The fixed core of an adjustable spray nozzle. Heights are from the top face of the holder that it screws into. Angles run anticlockwise, seen from above, from where this part's thread for the collar has a crest at 5.65 mm.

- Holder: 15.3 mm female thread, 27 to the inch. A filter flange, 13.9 mm across, is clamped at -5.5 mm; the filter's 11.46 mm neck presses 2.2 mm up into this part.
- Arc collar: turns on a 16 mm thread of 1.5 mm lead, over 355°. Its smooth 16.5 mm bore covers 3.5 to 5.2 mm at every setting; a 13.2 x 1.8 O-ring seals there.
- The collar's stop lug, from 5.85 mm radius outward, has its underside at 11.3 mm when open and 12.8 mm when shut. When open it spans 185° to 207°. Stop it at open; let it pass near shut.
- Deflector: a central 6 mm stem reaches from 10.5 down to 5 mm, fixed for good against 96 N upward. Its 2 mm key, at 90°, reaches from 10.5 down to 9 mm and out to 4 mm radius.
- A screw goes in from below, through this part and the stem: first its 3 mm thread, then its 2.7 mm shank. Its 6.2 mm head stops at -2.6 mm.
- Water at 4.5 bar flows round the stem. 200,000 a year.

Since the deflector must never come off, I choose ABS for this part, to be welded ultrasonically to an ABS stem. A split mould forms both outside threads, and a core from each end forms the inside.

A central sleeve, 8.6 mm outside, stands on four webs about 1.1 mm thick, with water between them. Its bore narrows to 5.7 mm over 2.5 mm, tight on the stem, and melts there as a shear joint. A keyway sets the deflector's angle to the thread, but only once the weld is under way: the stem first rests on the shear joint 2.4 mm high, with its key 0.9 mm above the rim. The welding fixture must hold the angle until the key enters. The sleeve's nose stops the screw's head.

The O-ring groove has a 13.44 mm floor, which leaves about 1.5 mm for the 1.8 mm cord. Behind it the wall is 1 mm: 96 N over 40 mm² is 2.4 MPa.

The collar's stop is a steep flank on the top rim, its crest at 12.3 mm, so it catches the lug by 1 mm. Half a turn of ramp backs it and leads the lug over on the way to shut. The flank's root is rounded by 0.5 mm.

CAD program (FreeCAD, mm):

```python
"""Nozzle body."""

import math
import FreeCAD as App
import Part
from FreeCAD import Vector


class Thread:
    def __init__(self, d, pitch, angle, depth, flat):
        self.d, self.pitch, self.angle, self.depth, self.flat = d, pitch, angle, depth, flat


NOZZLE = Thread(15.3, 0.941, 60, 0.5, 0.18)  # spray nozzle thread, 27 an inch
ARC = Thread(16.06, 1.5, 60, 0.43, 0.4)  # shallow, so that the moulded collar strips off its core without unscrewing
PLAY = 0.05
RING_R, RING_AT = 8.05, 0.3
STUB, STUB_THREAD, STUB_TURNS, SEAL, SEAL_END, SEAL_R, ARC_THREAD, BODY_TOP, BODY_BORE_R = -5.5, -4.8, 4.5, 2.9, 5.2, 6.72, 5.65, 10.5, 5.7
HOLDER_R, HOLDER_END, HOLDER_NOSE, WEB_T, STEM_R, STEM_END, WELD_L, WELD_FIT, KEY_W, KEY_H = 4.3, -0.6, -2.6, 1.1, 3, 5, 2.5, 0.15, 2, 1.5
DOG_ANGLE = 180
DOG_H = 1.8
DOG_ROOT_R = 0.5
LIP_LAP = 5  # degrees that the collar's travel lacks of a full turn; the stop's flank stands this far past DOG_ANGLE
SHANK_ROOM_R = 1.7
HEAD_D = 6.2
ORIGIN, Z_AXIS = Vector(0, 0, 0), Vector(0, 0, 1)


def outline(*corners):
    """A half section through corners (radius, height); a third number rounds that corner."""
    points = [Vector(corner[0], 0, corner[1]) for corner in corners]
    ends, arcs = [], []
    for k, corner in enumerate(corners):
        point = points[k]
        if len(corner) == 2:
            ends.append((point, point))
            arcs.append(None)
            continue
        radius = corner[2]
        back = (points[k - 1] - point).normalize()
        ahead = (points[(k + 1) % len(points)] - point).normalize()
        half = back.getAngle(ahead) / 2
        start, end = point + back * (radius / math.tan(half)), point + ahead * (radius / math.tan(half))
        middle = point + (back + ahead).normalize() * (radius / math.sin(half) - radius)
        ends.append((start, end))
        arcs.append(Part.Arc(start, middle, end).toShape())
    edges = []
    for k, arc in enumerate(arcs):
        if arc:
            edges.append(arc)
        edges.append(Part.LineSegment(ends[k][1], ends[(k + 1) % len(ends)][0]).toShape())
    return Part.Face(Part.Wire(edges))


def revolved(section):
    return section.revolve(ORIGIN, Z_AXIS, 360)


def helical(section, lead, turns):
    """A section in the XZ plane, screwed right-handed about Z, half a turn to a solid."""
    path = Part.makeHelix(lead, lead / 2, 10)
    half = Part.Wire(path.Edges).makePipeShell([section.OuterWire], True, True)
    return [half.rotated(ORIGIN, Z_AXIS, k * 180).translated(Vector(0, 0, k * lead / 2)) for k in range(round(2 * turns))]


def root_r(thread):
    return thread.d / 2 - thread.depth - PLAY


def vee(thread, tip_r, base_r, flat, z, turns):
    """Turns of that thread's form from height z upward, with a flat at their tip."""
    base = flat + 2 * math.tan(math.radians(thread.angle / 2)) * abs(base_r - tip_r)
    return helical(outline((base_r, z - base / 2), (tip_r, z - flat / 2), (tip_r, z + flat / 2), (base_r, z + base / 2)), thread.pitch, turns)


def ridge(thread, z, turns):
    """An outside thread, to stand on a shank of root_r."""
    return vee(thread, thread.d / 2 - PLAY, root_r(thread) - 0.08, thread.flat, z, turns)


def wedges(count, angle, r0, r1, *widths):
    """Radial bars from r0 to r1, evenly spaced about Z from that angle; widths are (height, width)."""
    side = [Vector(r0, w / 2, z) for z, w in widths] + [Vector(r0, -w / 2, z) for z, w in widths[::-1]]
    bar = Part.Face(Part.makePolygon(side + side[:1])).extrude(Vector(r1 - r0, 0, 0))
    return [bar.rotated(ORIGIN, Z_AXIS, angle + k * 360 / count) for k in range(count)]


def ramp_dog(angle, r):
    """The body's lug, with its flank at that angle: half a turn of ramp backs it, and leads the collar's lug over it on the way to shut."""
    inner, foot = BODY_BORE_R + 0.15, BODY_TOP - DOG_H - 0.2
    ramp = helical(outline((inner, foot), (r, foot), (r, BODY_TOP), (inner, BODY_TOP)), 2 * DOG_H, 0.5)[0]
    return ramp.rotated(ORIGIN, Z_AXIS, angle - 180)


def holder_room():  # for the deflector's stem, which is a shear joint for ultrasonic welding at its end, and for the screw
    weld, floor = STEM_END + WELD_L, HOLDER_END + 1.2
    return outline((0, BODY_TOP), (STEM_R + 0.07, BODY_TOP), (STEM_R + 0.04, weld + 0.2), (STEM_R - WELD_FIT, weld), (STEM_R - WELD_FIT, STEM_END), (STEM_R - 0.25, floor, 0.5),
                   (SHANK_ROOM_R + 0.05, floor - 1), (SHANK_ROOM_R, HOLDER_NOSE), (0, HOLDER_NOSE))


stub, neck, crest, flank = root_r(NOZZLE), root_r(ARC), ARC.d / 2 - PLAY, DOG_ANGLE + LIP_LAP
body = revolved(outline((BODY_BORE_R, STUB), (stub - 0.15, STUB), (stub, STUB + 0.15), (stub, RING_AT), (RING_R, RING_AT), (RING_R, SEAL), (SEAL_R, SEAL, 0.3), (SEAL_R, SEAL_END, 0.3),
                        (crest + 0.03, SEAL_END), (crest + 0.03, SEAL_END + 0.4), (neck, SEAL_END + 0.7), (neck, BODY_TOP), (BODY_BORE_R + 0.1, BODY_TOP), (BODY_BORE_R - 0.05, HOLDER_END)))
body = body.fuse(ramp_dog(flank, neck - 0.05))

root_mid = (BODY_BORE_R + neck) / 2
dog_root = Vector(root_mid * math.cos(math.radians(flank)), root_mid * math.sin(math.radians(flank)), BODY_TOP)
root_edge = min(body.Edges, key=lambda edge: edge.CenterOfMass.distanceToPoint(dog_root))
body = body.makeFillet(DOG_ROOT_R, [root_edge])

body = body.fuse(ridge(NOZZLE, STUB_THREAD, STUB_TURNS) + ridge(ARC, ARC_THREAD, 3))
body = body.fuse(revolved(outline((0, HOLDER_NOSE), (HEAD_D / 2 - 0.4, HOLDER_NOSE), (HOLDER_R + 0.1, HOLDER_END), (HOLDER_R, BODY_TOP), (0, BODY_TOP))))
body = body.fuse(wedges(4, 45, HOLDER_R - 0.5, BODY_BORE_R + 0.5, (HOLDER_END, WEB_T + 0.1), (BODY_TOP - 3, WEB_T - 0.1)))
body = body.cut(revolved(holder_room()))
body = body.cut(wedges(1, 90, 0, HOLDER_R + 0.2, (BODY_TOP - KEY_H - 0.3, KEY_W + 0.05), (BODY_TOP, KEY_W + 0.1)))

result = body
Part.show(result)
```
